- Two of these lead a fan tray onto its backplane before the electrical connector meets, and stop it there. 6,000 a year.
- Datum: outer face of the tray's rear wall, which is 1.2 mm steel with a 3.4 hole.
- An M3 × 6 screw from inside the wall holds the pin, so 4.8 mm of it stands past the datum.
- The backplane's holes take a 6 mm pin. The faces round them must come to rest 1.5 mm from the datum.
- The tray may arrive 1.25 mm off centre, plus 0.6 of scatter.
- The tray weighs 5 kg and stands on end, so one pin may have to lift about 25 N sideways. Pushing home puts up to 50 N on each pin.
- Dry indoor air, with repeated sliding contact.

The pin must gather at least 1.85 mm. A cone from 6 down to 1.5 mm gathers 2.25. It is 3 mm long on a pin 12 mm long, which leaves 7.5 mm of full diameter in front of the collar for guiding.

A collar 9 across and 1.5 thick sets the rest position and spreads the stop load on the wall. Two flats, 7 apart, are milled on it so that a spanner can hold the pin while the screw is tightened.

Free-cutting stainless steel turns well, and its sliding surface has no plating to wear off. The thread is 5.7 deep for 4.8 mm of screw. The drill goes on to 6.5, which gives the tap room and still ends before the cone starts at 9 mm.

The part in CadQuery (millimetres):

```python
"""Guide pin."""

import cadquery as cq

M3 = 3
GUIDE_D, GUIDE_L, GUIDE_CONE, GUIDE_TIP_D, GUIDE_TAP, GUIDE_DRILL = 6, 12, 3, 1.5, 5.7, 6.5
GUIDE_COLLAR_D, GUIDE_COLLAR_L, GUIDE_AF = 9, 1.5, 7  # the collars stop the tray in its bay

pin = (
    cq.Workplane("XZ")
    .polyline([
        (M3 / 2, 0),
        (GUIDE_COLLAR_D / 2, 0),
        (GUIDE_COLLAR_D / 2, GUIDE_COLLAR_L),
        (GUIDE_D / 2, GUIDE_COLLAR_L),
        (GUIDE_D / 2, GUIDE_L - GUIDE_CONE),
        (GUIDE_TIP_D / 2, GUIDE_L),
        (0, GUIDE_L),
        (0, GUIDE_DRILL + 0.75),
        (1.25, GUIDE_DRILL),
        (1.25, GUIDE_TAP),
        (M3 / 2, GUIDE_TAP),
    ])
    .close()
    .revolve(360, (0, 0, 0), (0, 1, 0))
)
pin = pin.intersect(
    cq.Workplane("XY").box(2 * GUIDE_COLLAR_D, GUIDE_AF, GUIDE_L, centered=(True, True, False))
)  # spanner flats

result = pin
```
